Anyone who reaches for our servo motor should see that it is live and hot. Please design the warning sign for its top face; one a motor, 2,500 a year.

The place is a painted aluminium flat, about 35 mm wide. Along the motor, 31 mm are free between the rating label and the foot of the terminal box. From 17 mm up the box juts out over this strip, and its lid reaches furthest, by 12 mm; seen from straight above, 20 mm stay open beside the rating label. The flat reaches up to 120 °C, and gets oily hands and a wipe with a cleaner now and then. The sign should have the usual shape of a warning, readable at arm's length, and its edges must not lift. It carries no load.

A warning sign is a triangle by convention, so the outline is equilateral, with sides of 22 mm before rounding. That fits the free 31 mm, and takes about half the width of the flat. The sign is 20 mm long once its corners are rounded. On the motor as drawn it lies 5 mm from the rating label, and the box's lid hides about 5 mm of one corner from above. It must move 4 mm toward the rating label, which leaves a gap of 1 mm there and only about 1 mm of that corner hidden.

The corners are rounded to 1.2 mm, because a sharp tip is where a sticker starts to peel.

The material is PET film, 0.2 mm thick. Paper would soak up oil and tear when wiped; the film does neither and stands the 120 °C of the frame. It is cut from a roll on a steel-rule die, which needs only a cheap tool for so plain a shape.

A blank piece of film would say neither "live" nor "hot", so the roll is printed before it is cut. The sign has a yellow face with a black edge 1 mm wide and, side by side along its base, the black flash for live parts and the black waves for a hot surface, each 5 mm high and wide, in an ink that stands oil and cleaner. Its whole back, right up to the edges, carries an acrylic adhesive for painted metal, rated for 150 °C, which is 30 °C more than the flat reaches.

CAD program (FreeCAD, mm):

```python
"""Warning label."""

import math
import FreeCAD as App
import Part
from FreeCAD import Vector

LABEL_T = 0.2  # the film; its print and adhesive aren't drawn
WARNING_SIDE = 22
CORNER_R = 1.2


def polar(radius, degrees):
    return radius * math.cos(math.radians(degrees)), radius * math.sin(math.radians(degrees))


points = [Vector(*polar(WARNING_SIDE / math.sqrt(3), a), 0) for a in (90, 210, 330)]
outline = Part.Face(Part.makePolygon(points + points[:1]))
label = outline.extrude(Vector(0, 0, LABEL_T))

corners = [e for e in label.Edges if e.BoundBox.ZLength > LABEL_T / 2]
result = label.makeFillet(CORNER_R, corners)
Part.show(result)
```
